We need the bottom plate of a 6.5 kg folding quadcopter, 2,000 a year; the shop doesn't cut carbon fibre. From the board stack's centre, x sideways and y aft, it carries flight boards (M3, 30.5 mm square), a video board (M2, 20 mm square at y 79), frame posts (M3 at ±28.5, ±50.5), nose (M3 at ±15, -69.5), tail (M3 at ±16.5, 99.5) and a USB socket at (7, 115), mouth 8.9 x 3.2, screws 18 apart.

A belly bay pulls 40 N on M3 screws at (±11, -21.3) and (±13, 37.3), and leads rise from below, the two antennas' at (±1.2, 123). The front arms turn on 6.96 mm steel sleeves at (±42, -60), pointing forward 35° from x. Along that line a 2.9 mm tab stands 7.4 to 10.2 mm from the pivot, and a 3 mm lock pin swings in at 12.6. A hard landing puts 14.5 N·m on each hinge, shared with a plate 11 mm higher, centre to centre.

Everything here can mount on a flat plate, so I rout the part from 3 mm phenolic laminate, which needs no mould and insulates the boards. If the arm's sleeve alone carries it, 14.5 N·m over the 11 mm between plates becomes 1.3 kN at the pivot hole. On 7 x 3 mm that is 62 MPa of bearing, and plate bending there still needs a test.

The body is 44 mm wide and spreads only where something needs support: two wings at the arm pivots and two ears at the rear posts. In each wing a 3.2 mm notch holds the tab and guides the lock pin, flaring toward the edge because the pin swings in.

Two 28 x 11 mm windows pass the leads, a third lets in air, and a 6 x 4 mm notch in the tail edge takes the antennas' two. The bay's holes are 4.2 mm for press nuts, set from above so that the load pulls their collars onto the plate. Rear post and tail holes are countersunk below, which keeps the underside flush there. The nose holes stay plain: they are centred 3.5 mm from the front edge, where 6.8 mm countersinks would leave only 0.1 mm of laminate, and it would chip. The plain 3.2 mm holes leave 1.9 mm and take M3 button-head screws, whose 5.7 mm heads stay within the edge and stand 1.7 mm below the plate.

The model, in FreeCAD:

```python
"""Lower deck."""

import FreeCAD as App
import Part
from FreeCAD import Vector
from math import cos, radians, sin, tan

PLATE_T = 3
BODY_HALF = 22
PIVOT_X = 42
PIVOT_Y = 60
ARM_ANGLE = 35
WING_END = 14
WING_FOLD = 13
WING_BACK = 8
WING_CORNER = 2
POST_R = 16.5
PIVOT_D = 7
M2_CLEAR = 2.4
M3_CLEAR = 3.2
M3_SINK = 6.8
INDEX_AT = 12.6
NOTCH_W = 3.2
NOTCH_FROM = 7.2
NOTCH_MOUTH = 4.9
NOSE_Y = -73
FLOOR_END = 125
HOOD_LOW_SCREW = (15, -69.5)
TAIL_SCREW = (16.5, 99.5)
BAY_SCREWS = [(11, -21.3), (-11, -21.3), (13, 37.3), (-13, 37.3)]
PRESS_NUT_HOLE = 4.2
WIRE_WAY = (28, 11, 3)
WIRE_WAYS_AT = (-34.5, 27.5)
STACK_PITCH, VIDEO_PITCH, VIDEO_Y = 30.5, 20, 79
USB_AT = (7, 115)
USB_SHELL = (7.3, 8.9, 3.2)
USB_SCREWS = 18


def outline(corners):
    """A flat face through corners (x, y) or (x, y, radius)."""
    if sum(a[0] * b[1] - b[0] * a[1] for a, b in zip(corners, corners[1:] + corners[:1])) < 0:
        corners = corners[::-1]
    spots, bends, edges = [Vector(c[0], c[1], 0) for c in corners], [], []
    for k, p in enumerate(spots):
        r = corners[k][2] if len(corners[k]) > 2 else 0
        if not r:
            bends.append((p, p, p))
            continue
        a = (spots[k - 1] - p).normalize()
        b = (spots[(k + 1) % len(spots)] - p).normalize()
        half = a.getAngle(b) / 2
        bends.append((p + a * (r / tan(half)), p + (a + b).normalize() * (r / sin(half) - r), p + b * (r / tan(half))))
    for (start, middle, end), following in zip(bends, bends[1:] + bends[:1]):
        if (start - end).Length > 1e-6:
            edges.append(Part.Arc(start, middle, end).toShape())
        if (following[0] - end).Length > 1e-6:
            edges.append(Part.LineSegment(end, following[0]).toShape())
    return Part.Face(Part.Wire(edges))


def both(half):
    """The corners of one side, followed by their mirror images in x."""
    return half + [(-c[0], *c[1:]) for c in half[::-1] if c[0]]


def about_x(half):
    """The corners of one side, followed by their mirror images in y."""
    return half + [(c[0], -c[1], *c[2:]) for c in half[::-1]]


def pair(x, *rest):
    return [(x, *rest), (-x, *rest)]


def square(pitch, y=0):
    return pair(pitch / 2, y - pitch / 2) + pair(pitch / 2, y + pitch / 2)


def oblong(half, y0, y1, r):
    return both([(half, y0, r), (half, y1, r)])


def patch(xs, ys, r=0):
    """A rectangle between two values on each axis."""
    return [(xs[0], ys[0], r), (xs[1], ys[0], r), (xs[1], ys[1], r), (xs[0], ys[1], r)]


def wing(u, w, sx=1, sy=1):
    """The plan position u along an open arm from its pivot and w toward the side to which it folds."""
    c, s = cos(radians(ARM_ANGLE)), sin(radians(ARM_ANGLE))
    return sx * (PIVOT_X + u * c + w * s), sy * (PIVOT_Y + u * s - w * c)


def prism(corners, start, end):
    """Feature: an outline extruded between two heights."""
    face = outline(corners)
    face.translate(Vector(0, 0, start))
    return face.extrude(Vector(0, 0, end - start))


def rounds(d, spots, start, end):
    """Feature: round holes between two heights."""
    return Part.makeCompound([Part.makeCylinder(d / 2, end - start, Vector(x, y, start)) for x, y in spots])


def sinks(spots, z, way=1, d=M3_SINK):
    """Feature: 90 degree countersinks in a face that looks along way."""
    return Part.makeCompound([Part.makeCone(d / 2, 0, d / 2, Vector(x, y, z), Vector(0, 0, -way)) for x, y in spots])


POST = wing(-POST_R, 0)


def wing_corners(sy):
    """One hinge wing, from the body's middle outward and back."""
    reach = lambda x, w: (x - wing(0, w)[0]) / cos(radians(ARM_ANGLE))
    return [(*wing(reach(BODY_HALF, WING_FOLD), WING_FOLD, 1, sy), 3), (*wing(WING_END, WING_FOLD, 1, sy), WING_CORNER),
            (*wing(WING_END, -WING_BACK, 1, sy), WING_CORNER), (*wing(reach(BODY_HALF + 1, -WING_BACK), -WING_BACK, 1, sy), 2.5)]


def notches(sy):
    """Feature: the flared notch in each wing. It holds the tab, and guides the lock pin."""
    side = [(NOTCH_FROM, NOTCH_W / 2, 1.2), (INDEX_AT + 0.3, NOTCH_W / 2, 0), (WING_END, NOTCH_MOUTH / 2, 0), (WING_END + 1, NOTCH_MOUTH / 2, 0)]
    return Part.makeCompound([prism([(*wing(u, w, sx, sy), r) for u, w, r in about_x(side)], 0, PLATE_T) for sx in (1, -1)])


def wire_way(y):
    width, length, r = WIRE_WAY
    return oblong(width / 2, y - length / 2, y + length / 2, r)


def usb_screws():
    return [(x + USB_AT[0], y) for x, y in pair(USB_SCREWS / 2, USB_AT[1])]


p = prism(both([(20, NOSE_Y, 1), *wing_corners(-1)[::-1], (BODY_HALF, 38, 3), (38, 51, 2), (BODY_HALF, 66, 5), (BODY_HALF - 0.2, FLOOR_END, 1), (3, FLOOR_END, 1), (3, FLOOR_END - 4, 2)]), 0, PLATE_T)
for window in (*(wire_way(y) for y in WIRE_WAYS_AT), oblong(9, -62, -46, 4)):  # wire ways and air
    p = p.cut(prism(window, 0, PLATE_T))
sunk = pair(*POST) + pair(*TAIL_SCREW)
p = p.cut(rounds(M3_CLEAR, pair(*HOOD_LOW_SCREW), 0, PLATE_T))  # plain, for button heads: too near the front edge to countersink
p = p.cut(rounds(M3_CLEAR, sunk + pair(POST[0], -POST[1]) + square(STACK_PITCH), 0, PLATE_T))  # 30.5 mm board stack
p = p.cut(rounds(PRESS_NUT_HOLE, BAY_SCREWS, 0, PLATE_T))
p = p.cut(sinks(sunk, 0, -1))
p = p.cut(rounds(M2_CLEAR, square(VIDEO_PITCH, VIDEO_Y), 0, PLATE_T))  # 20 mm video board
p = p.cut(rounds(PIVOT_D, pair(PIVOT_X, -PIVOT_Y), 0, PLATE_T))
# The USB-C port, flush with the underside so that a plug's 12.4 x 6.5 body stays outside
(x, y), (_, wide, high) = USB_AT, (size / 2 + 0.2 for size in USB_SHELL)
p = p.cut(prism(patch((x - wide, x + wide), (y - high, y + high), 1.5), 0, PLATE_T))
p = p.cut(rounds(2.7, usb_screws(), 0, PLATE_T))
p = p.cut(notches(-1))

result = p
Part.show(result)
```
